- Softens the end of the opening stroke of a 10 mm air piston, up to 180 times a minute at about 80 mm/s.
- It sits on the rod against a flat collar, 8 mm across, which is the datum. From there the rod has a groove 3.3 mm in diameter and 1.2 mm wide; beyond it the rod is 3.94 mm.
- At the end of the stroke the cylinder floor is 1 mm from the collar. The floor is flat only outside a 6 mm opening.
- Final thrust: up to 55 N.
- It must go on over the rod's end and stay on without glue.
- Surroundings: grease and filtered air.
- 5,000 a year.

It has to stretch, spring back and stand grease, so it is a plain ring of TPU, injection moulded, parted at one face and gated on the rim.

The 3.3 mm bore matches the groove. To get there it stretches by a fifth over the 3.94 mm rod, then closes behind the shoulder and stays.

The thickness is the 1 mm between collar and floor, which also sets the end of the stroke. The groove is 0.2 mm wider, so the ring is never pinched in it.

With 7.6 mm outside, it lands on the floor from 6 to 7.6 mm, about 17 mm²; 55 N then makes 3.2 MPa. The rim stays inside the collar's edge and has 1.2 mm to the cylinder wall in which to bulge.

The model, in build123d:

```python
"""Bumper."""

from build123d import *

BUMPER_D = 7.6
BUMPER_BORE = 3.3
BUMPER_T = 1
UPRIGHT = (Align.CENTER, Align.CENTER, Align.MIN)
d = BUMPER_D
length = BUMPER_T
edge = 0
bore = BUMPER_BORE
bore_edge = 0

with BuildPart() as piece:
    Cylinder(d / 2, length, align=UPRIGHT)
    if edge:
        chamfer(piece.edges().filter_by(GeomType.CIRCLE), edge)
    if bore:
        Hole(bore / 2)
    if bore_edge:
        chamfer(piece.faces().sort_by(Axis.Z)[0].inner_wires()[0].edges(), bore_edge)

result = piece.part
```
